Second shaft of a toy car's reduction gearbox: it takes the motor's speed down 3:1 and passes it on to the next wheel. Distances start at the case's inner floor; a boss on the cover faces it at 8.0 mm.

Requirements:
- Turn on a fixed steel pin, 2.5 mm.
- Mesh with a brass motor pinion: 10 teeth, module 0.5, shift +0.3, at a 10 mm centre distance, teeth from 0.3 to 5.3 mm.
- Drive an acetal wheel: 36 teeth, module 0.6, shift -0.3, at a 14.4 mm centre distance, teeth from 3.7 to 7.6 mm. This stage is also 3:1. That wheel is 22.4 mm across and overlaps this part's larger gear. It has 0.2 mm of end play each way.
- Pressure angle 20° throughout.
- 5,000 rpm, with up to 19 mN m at the motor, reversing.
- Greased once, for life. Quiet running is welcome.
- 200,000 a year.

The two ratios fix 30 teeth on the wheel and 12 on the pinion. I mould both in one piece, so no joint between them has to carry torque.

Nylon PA6 suits both neighbours: it runs quietly on brass and does not run against itself on the acetal wheel. The pinion passes 19 x 3 = 57 mN m, 16 N at its teeth. Over 3.9 mm of face that is about 23 MPa (16 / (3.9 x 0.6 x 0.3)). Its shift of +0.3 thickens the roots.

The wheel's teeth run from 0.4 to 3.1 mm, which leaves 0.6 mm to the overlapping wheel when both gears sit in mid-play. A 0.7 mm recess behind leaves a 2 mm web, so the moulding has no thick lump between hub and rim.

The gears need that 0.6 mm: each can float 0.2 mm toward the other, so at least 0.2 mm stays clear. With teeth up to 3.4 mm they would be 0.1 mm short of clearing and could rub. The wheel's teeth, 2.7 mm wide, see about 19 MPa (7.6 / (2.7 x 0.5 x 0.3)).

The hub is 7.6 mm long, for 0.2 mm of play at each end. It stands proud of the teeth at both ends, so only its small rings rub on case and cover. The bore has 0.1 mm of play on the pin.

The part in build123d (millimetres):

```python
"""First gear. The case's inner floor lies at z = 37.7, and the cover is toward +z."""

import math
from build123d import *

WALL = 2
DRAFT = 0.6  # degrees, on the hub's end toward the case's floor
STAGES = [(0.5, 10, 30, 0.3), (0.6, 12, 36, 0.3), (1, 12, 34, 0.3)]  # module, pinion's teeth, wheel's teeth, profile shift
STAGE_Z = [(38.1, 40.8), (41.4, 45.3), (45.7, 50.7)]  # faces of each wheel; the first two lie 0.6 apart, for the end play of both gears
BACKLASH = 0.1
PRESSURE_ANGLE = 20
PIN_D = 2.5
PIN_PLAY = 0.1
GEAR_HUB, HUB_Z, END_PLAY = 5.2, [(37.9, 45.5), (42.9, 50.9)], 0.2  # ends of the hubs of first and second gear


def polar(radius, angle, about=(0, 0)):
    return about[0] + radius * math.cos(math.radians(angle)), about[1] + radius * math.sin(math.radians(angle))


def lean(height, draft=DRAFT):
    return abs(height) * math.tan(math.radians(draft))


def outline(points, radius=0):
    with BuildSketch() as sketch:
        turning = sum(a[0] * b[1] - a[1] * b[0] for a, b in zip(points, points[1:] + points[:1]))
        Polygon(*(points if turning > 0 else points[::-1]), align=None)
        if radius:
            fillet(sketch.vertices(), radius)
    return sketch.sketch


def drafted(sketch, z0, z1, draft=DRAFT, mode=Mode.ADD):
    """Extrudes the sketch from z0 up or down to z1, drawn in by the draft."""
    solid = extrude(sketch, amount=abs(z1 - z0), dir=(0, 0, 1), taper=draft, mode=Mode.PRIVATE)
    add((solid if z1 > z0 else solid.mirror(Plane.XY)).moved(Pos(0, 0, z0)), mode=mode)


def post(at, diameter, root, tip, draft=DRAFT, mode=Mode.ADD):
    """A boss, or a cored hole, along z: it has the diameter at its tip and is wider at its root."""
    plane = Plane((*at, root), z_dir=(0, 0, tip - root))
    if draft:
        add(Solid.make_cone(diameter / 2 + lean(tip - root, draft), diameter / 2, abs(tip - root), plane), mode=mode)
    else:
        add(Solid.make_cylinder(diameter / 2, abs(tip - root), plane), mode=mode)


def hole(at, diameter, z0, z1):
    post(at, diameter, z0, z1, 0, Mode.SUBTRACT)


def turned(points, mode=Mode.ADD, arc=360):
    """Revolves a profile of (radius, z) about z."""
    revolve(Plane.XZ * outline(points), Axis.Z, arc, mode=mode)


def teeth(module, count, shift):
    """An involute spur gear's outline, with a tooth on +x."""
    pitch, angle = module * count / 2, math.radians(PRESSURE_ANGLE)
    base, tip, root = pitch * math.cos(angle), pitch + module * (1 + shift), pitch - module * (1.25 - shift)

    def half_angle(radius):
        roll = math.acos(min(base / radius, 1))
        return math.degrees((math.pi / 2 + 2 * shift * math.tan(angle)) / count - BACKLASH * module / (2 * pitch) + math.tan(angle) - angle - math.tan(roll) + roll)

    start, step = max(base, root + 0.3 * module), 360 / count
    radii = [start, (2 * start + tip) / 3, (start + 2 * tip) / 3, tip]
    foot = half_angle(start) + math.degrees(0.15 * module / root)
    with BuildSketch() as sketch:
        with BuildLine():
            for middle in (k * step for k in range(count)):
                for side in (-1, 1):
                    flank = [polar(radius, middle + side * half_angle(radius)) for radius in radii]
                    Line(polar(root, middle + side * foot), flank[0])
                    Spline(*flank)
                RadiusArc(polar(tip, middle - half_angle(tip)), polar(tip, middle + half_angle(tip)), -tip)
                RadiusArc(polar(root, middle + foot), polar(root, middle + step - foot), -root)
        make_face()
    return sketch.sketch


def tip_radius(module, count, shift):
    return module * (count / 2 + 1 + shift)


def wheel_of(stage):
    module, _, many, shift = STAGES[stage]
    return module, many, -shift


def pinion_of(stage):
    module, few, _, shift = STAGES[stage]
    return module, few, shift


def web_recess(stage, hub, face, floor):
    """Cores a gear wheel out between its hub and its rim."""
    rim = tip_radius(*wheel_of(stage)) - 2.25 * STAGES[stage][0] - 1.6
    turned([(hub / 2, face), (hub / 2 + 0.1, floor), (rim - 0.1, floor), (rim, face)], Mode.SUBTRACT)


stage = 0

(low, high), (inner, outer) = STAGE_Z[stage], HUB_Z[stage]
with BuildPart() as gear:
    drafted(teeth(*wheel_of(stage)), low, high, 0)
    web_recess(stage, PIN_D - 0.2, low, high - WALL)
    drafted(teeth(*pinion_of(stage + 1)), high, outer - END_PLAY, 0)
    post((0, 0), GEAR_HUB, high - WALL, inner)
    post((0, 0), GEAR_HUB, high, outer, 0)
    hole((0, 0), PIN_D + PIN_PLAY, min(low, inner), outer)

result = gear.part
```
